A boat's propeller shaft leaves the hull under water. This part carries its bearings, seal and grease.

Datum: the forward end face; distances run aft.
- Shaft: 3.95 mm.
- It slides in from ahead through a 13 mm hole. Two bracket walls with 8.05 mm bores hold it, centred at 20.2 and 35. The forward one has a 12.4 mm recess that ends at 19.
- It then passes an 8.4 mm hole in the hull that ends at 57, and must stand at least 5 mm proud of it.
- Two flanged bushes: 6.03 mm outside, 6 mm long, flange 7.8 x 1 mm.
- Lip seal: 4 x 8 x 3 mm, at the forward end.
- A nylon washer 12 mm across runs on the forward face.
- Grease must be topped up from above, between the bushes, through an M3 nipple.
- Fresh water; 8,000 a year.

Free-cutting brass resists fresh water and turns quickly, and everything but the grease port is round. The bracket sets the tube at 8 mm outside. A 6 mm bore gives the bushes their press fit and leaves a 1 mm wall.

That wall can hold neither an 8 mm seal nor a thread, so the forward 19 mm is a head 12 mm across, which still passes the 13 mm hole and seats in the bracket's recess. An 8 mm counterbore 4.7 mm deep takes the bush's flange and then the seal, sunk 0.6 mm so that the washer runs on brass and not on the seal.

The nipple's hole is at 13.5, clear of the bush, which ends at 10.7. A flat milled 5.4 mm from the axis seats it and leaves 2.4 mm of thread. At 67 mm long, the tube stands about 10 mm out of the hull. Small chamfers lead in the seal and the tube itself.

The model, in CadQuery:

```python
"""Stern tube, drawn along Z from its forward end face; -Y is up."""

import cadquery as cq

TUBE_D, TUBE_BORE, TUBE_L, TUBE_HEAD, TUBE_HEAD_L = 8, 6, 67, 12, 19
NIPPLE, NIPPLE_AT, NIPPLE_SEAT, NIPPLE_FLAT = 3, 13.5, 5.4, 6  # an M3 grease nipple on a flat of the tube's head, behind the forward bush
LIP_SEAL_D = 8
SEAL_SEAT = 4.7


def turned(points):
    """A round piece from its half section (radius, z)."""
    return cq.Workplane("XZ").polyline(points).close().revolve(360, (0, 0, 0), (0, 1, 0))


tube = turned([(LIP_SEAL_D / 2 + 0.3, 0), (TUBE_HEAD / 2 - 0.5, 0), (TUBE_HEAD / 2, 0.5), (TUBE_HEAD / 2, TUBE_HEAD_L), (TUBE_D / 2, TUBE_HEAD_L),
               (TUBE_D / 2, TUBE_L - 0.3), (TUBE_D / 2 - 0.3, TUBE_L), (TUBE_BORE / 2, TUBE_L), (TUBE_BORE / 2, SEAL_SEAT), (LIP_SEAL_D / 2, SEAL_SEAT),
               (LIP_SEAL_D / 2, 0.3)])
flat = cq.Workplane("XZ").workplane(offset=NIPPLE_SEAT).center(0, NIPPLE_AT).rect(TUBE_HEAD, NIPPLE_FLAT).extrude(TUBE_HEAD)
nipple_hole = cq.Workplane("XZ").center(0, NIPPLE_AT).circle(NIPPLE / 2).extrude(TUBE_HEAD)

result = tube.cut(flat).cut(nipple_hole)
```
